This is the last gear of a greased micro servo: it turns the horn 90° either way and the angle sensor with it, carrying 0.157 N·m at stall and 0.052 N·m for long periods. Heights are from the gearbox deck: a seven-tooth pinion (module 0.45, 25°, tip diameter 4.2 mm) drives it at 2.86:1 from 6.0 mm away, between 5.0 and 8.8 mm; the sensor's 1.3 mm shaft rises on its axis to 8.7, flatted to 1.0 mm over the last 1.6; another gear ends below it at 5.1. A 4.86 mm bearing bore, in a boss 6.2 mm across, spans 8.9 to 10.8 mm in a 10.15 mm housing, where two stop faces stand between 9.0 and 9.9, 68° either side of the line to the pinion, to be met at 94° of travel; the horn needs a 4.8 mm spline of 20 teeth up to 14.0 mm, and its 2 mm screw reaches down to 9.8. Yearly need: 500,000.

At stall the teeth carry 0.157 / 0.00444 = 35 N. I choose acetal for its yield of about 65 MPa, and a face 3.6 mm wide. Nominal tooth bending is then an estimated 53 MPa, so stalls must stay brief.

Wheel, neck, spline and lug are one moulding, with no joint in the torque path. The thick wheel is cored from below to a 1.0 mm web between three spokes, which keeps sections even.

The sensor's shaft enters 3.5 mm. Its round part takes the tilting load, and the flat is 0.05 mm tight, so the reading has no lost motion. The seat's floor rests on the shaft's end and passes on a push from the horn.

The lug is 36° wide and stands opposite the pinion, on two tooth gaps that never mesh. The 1.6 mm screw pilot stops 0.55 mm above the shaft's seat.

The model, in build123d:

```python
"""Output gear. Its underside lies on z = 0, 5.2 mm above the gearbox deck, and the pinion lies toward +x.
HIGH_SEAM, DECK_TOP, SPLINE_TOP and the heights ending in _Z count from the servo's base, 16.0 mm below the deck."""

import math
from build123d import *

HIGH_SEAM = 16.0
INSIDE_R = 0.25
DECK_TOP = HIGH_SEAM
LEAD_IN, SMALL_LEAD_IN = 0.3, 0.15
STAGES = [(9, 53, 0.18), (10, 50, 0.2), (10, 31, 0.3), (7, 20, 0.45)]
TIPS = [(2.09, 9.82), (2.52, 10.26), (3.68, 9.44), (4.2, 9.45)]  # outside diameters of pinion and wheel
SHIFTS = [0.4, 0.4, 0.2, 0.28]  # modules; they thicken the pinion's teeth and thin the wheel's
CENTRES = [5.6, 6.0, 6.0, 6.0]
FACES = [0.8, 1.1, 2.1, 3.6]  # width of each stage's wheel
GAPS = [0.3, 0.3, 0.4, 0.2]  # under each wheel: more than the end play and the tilt of both neighbours
PRESSURE_ANGLE = 25
TIP_CLEARANCE, BACKLASH = 0.15, 0.05  # modules
WHEEL_R = [wheel / 2 for _, wheel in TIPS]
KEY_TIGHT = 0.05  # across the potentiometer's flat, so that the feedback has no lost motion
GEAR_1_Z = DECK_TOP + GAPS[0]
GEAR_2_Z = GEAR_1_Z + FACES[0] + GAPS[1]
GEAR_3_Z = GEAR_2_Z + FACES[1] + GAPS[2]
OUTPUT_Z = GEAR_3_Z + FACES[2] + GAPS[3]
WEB = 1.0
HUB_R = 1.5
OUTPUT_RIM_R = 2.75
GATES = 3
GATE_R = 2.1
GATE_RECESS = 0.25
SPOKE_W = 1.0
SPLINE_D, SPLINE_ROOT, SPLINE_TEETH, SPLINE_L = 4.8, 4.3, 20, 3.0
SPLINE_TOP = 30.0
HORN_SCREW_PILOT = 1.6
PILOT_DEPTH = 4.75
LUG_R = (3.25, WHEEL_R[3])
LUG_ARC = 2 * 360 / STAGES[3][1]
LUG_H = 0.9
POT_SHAFT_D, POT_FLAT, POT_KEY_L = 1.3, 1.0, 1.6
POT_SHAFT_IN = 3.5  # in the output gear: the round part takes the tilting moment, the flat only turns the wiper
UP = (Align.CENTER, Align.CENTER, Align.MIN)
DOWN = (Align.CENTER, Align.CENTER, Align.MAX)


def polar(radius, degrees):
    return radius * math.cos(math.radians(degrees)), radius * math.sin(math.radians(degrees))


def gear_outline(stage, pinion, facing):
    """Involute teeth of a stage's pinion or wheel, with fully rounded roots. Toward its mate, at the angle facing, a wheel has a tooth and a pinion a gap."""
    own, mate = (0, 1) if pinion else (1, 0)
    teeth, mate_teeth, module = STAGES[stage][own], STAGES[stage][mate], STAGES[stage][2]
    tip, mate_tip, shift = TIPS[stage][own] / 2, TIPS[stage][mate] / 2, SHIFTS[stage] * (1 if pinion else -1)
    alpha, centres, pitch = math.radians(PRESSURE_ANGLE), CENTRES[stage], 360 / teeth
    base, mate_base = (module * count / 2 * math.cos(alpha) for count in (teeth, mate_teeth))
    rolling_r, working = centres * teeth / (teeth + mate_teeth), math.acos((base + mate_base) / centres)
    thickness = math.pi * rolling_r / teeth + module * (2 * shift * math.tan(alpha) - BACKLASH / 2)
    foot = math.hypot(base, centres * math.sin(working) - math.sqrt(mate_tip ** 2 - mate_base ** 2))  # where the mate's tip first touches
    root = centres - mate_tip - module * TIP_CLEARANCE

    def half_angle(radius):
        roll = math.acos(base / radius)
        return math.degrees(thickness / (2 * rolling_r) + math.tan(working) - working - math.tan(roll) + roll)

    # the flank's tangent at the foot meets the root's tangent this far from the middle of the gap
    down, across = polar(foot, pitch / 2 - half_angle(foot))
    corner = across - (down - root) * math.tan(math.radians(pitch / 2 - half_angle(foot)) + math.acos(base / foot))
    corner_r, corner_angle = math.hypot(root, corner), math.degrees(math.atan2(corner, root))
    radii = [foot + (tip - foot) * (k / 5) ** 1.5 for k in range(6)]
    with BuildSketch() as outline:
        with BuildLine():
            for k in range(teeth):
                at = facing + pitch * (k + pinion / 2)
                gap = at + pitch / 2
                rising = [polar(r, at - half_angle(r)) for r in radii]
                falling = [polar(r, at + half_angle(r)) for r in reversed(radii)]
                Spline(*rising)
                ThreePointArc(rising[-1], polar(tip, at), falling[0])
                Spline(*falling)
                Bezier(falling[-1], polar(corner_r, gap - corner_angle), polar(root, gap))
                Bezier(polar(root, gap), polar(corner_r, gap + corner_angle), polar(foot, at + pitch - half_angle(foot)))
        make_face()
    return outline.sketch


def spline_outline(tight=0.0):
    """The output's serration, smaller by tight over its ridges and larger by as much in its grooves."""
    pitch, ridge, groove = 360 / SPLINE_TEETH, SPLINE_D - 0.02 - tight, SPLINE_ROOT + tight
    flanks = [(-0.38, groove), (-0.12, ridge), (0.12, ridge), (0.38, groove)]
    with BuildSketch() as outline:
        Polygon(*[polar(d / 2, pitch * (k + part)) for k in range(SPLINE_TEETH) for part, d in flanks], align=None)
    return outline.sketch


def wheel_core(rim, depth):
    """What is cored out of a thick wheel from below: a ring, less the spokes, which stop short of the underside and carry the gates."""
    with BuildPart(mode=Mode.PRIVATE) as core:
        with BuildSketch():
            Circle(rim)
            Circle(HUB_R, mode=Mode.SUBTRACT)
        extrude(amount=depth)
        fillet(core.edges().group_by(Axis.Z)[-1], INSIDE_R)
        with BuildSketch(Plane.XY.offset(GATE_RECESS)):
            with PolarLocations(GATE_R, GATES):
                Rectangle(rim, SPOKE_W)
        extrude(amount=depth, mode=Mode.SUBTRACT)
    return core.part


def sector(inner, outer, start, arc):
    with BuildSketch() as outline:
        with BuildLine():
            a = CenterArc((0, 0), inner, start, arc)
            b = CenterArc((0, 0), outer, start, arc)
            Line(a @ 0, b @ 0)
            Line(a @ 1, b @ 1)
        make_face()
    return outline.sketch


def key_outline(tight=0.0):
    """The flatted end of the potentiometer's shaft, smaller by tight across the flat."""
    with BuildSketch() as outline:
        Circle(POT_SHAFT_D / 2)
        with Locations((POT_FLAT - tight - POT_SHAFT_D / 2, 0)):
            Rectangle(POT_SHAFT_D, 2 * POT_SHAFT_D, align=(Align.MIN, Align.CENTER), mode=Mode.SUBTRACT)
    return outline.sketch


def lead_in(diameter, size, down):
    """Chamfers the mouth of a hole at each current location; the hole runs down or up from it."""
    radii = (diameter / 2, diameter / 2 + size)
    Cone(*(radii if down else radii[::-1]), size, align=DOWN if down else UP, mode=Mode.SUBTRACT)


top = SPLINE_TOP - OUTPUT_Z
with BuildPart() as gear:
    extrude(gear_outline(3, False, 0), FACES[3], dir=(0, 0, 1))
    add(wheel_core(OUTPUT_RIM_R, FACES[3] - WEB), mode=Mode.SUBTRACT)
    # neck, which runs in the bearing bore, and spline
    with Locations((0, 0, FACES[3])):
        Cylinder(SPLINE_D / 2, top - SPLINE_L - FACES[3], align=UP)
    with BuildPart():
        extrude(Plane.XY.offset(top) * spline_outline(), SPLINE_L, dir=(0, 0, -1))
        with Locations((0, 0, top)):
            Cone(SPLINE_D / 2 - LEAD_IN + SPLINE_L, SPLINE_D / 2 - LEAD_IN, SPLINE_L, align=DOWN, mode=Mode.INTERSECT)
    # stop lug, on two gaps between teeth that the pinion never reaches
    extrude(sector(*LUG_R, 180 - LUG_ARC / 2, LUG_ARC), FACES[3] + LUG_H, dir=(0, 0, 1))
    # seat of the potentiometer's shaft: round, then flatted; its floor bears on the shaft's end
    Cylinder(POT_SHAFT_D / 2, POT_SHAFT_IN - POT_KEY_L + SMALL_LEAD_IN, align=UP, mode=Mode.SUBTRACT)
    extrude(key_outline(KEY_TIGHT), POT_SHAFT_IN, dir=(0, 0, 1), mode=Mode.SUBTRACT)
    lead_in(POT_SHAFT_D, SMALL_LEAD_IN, False)
    # pilot hole of the horn screw
    with Locations((0, 0, top)):
        Cylinder(HORN_SCREW_PILOT / 2, PILOT_DEPTH, align=DOWN, mode=Mode.SUBTRACT)
        lead_in(HORN_SCREW_PILOT, LEAD_IN, True)

result = gear.part
```
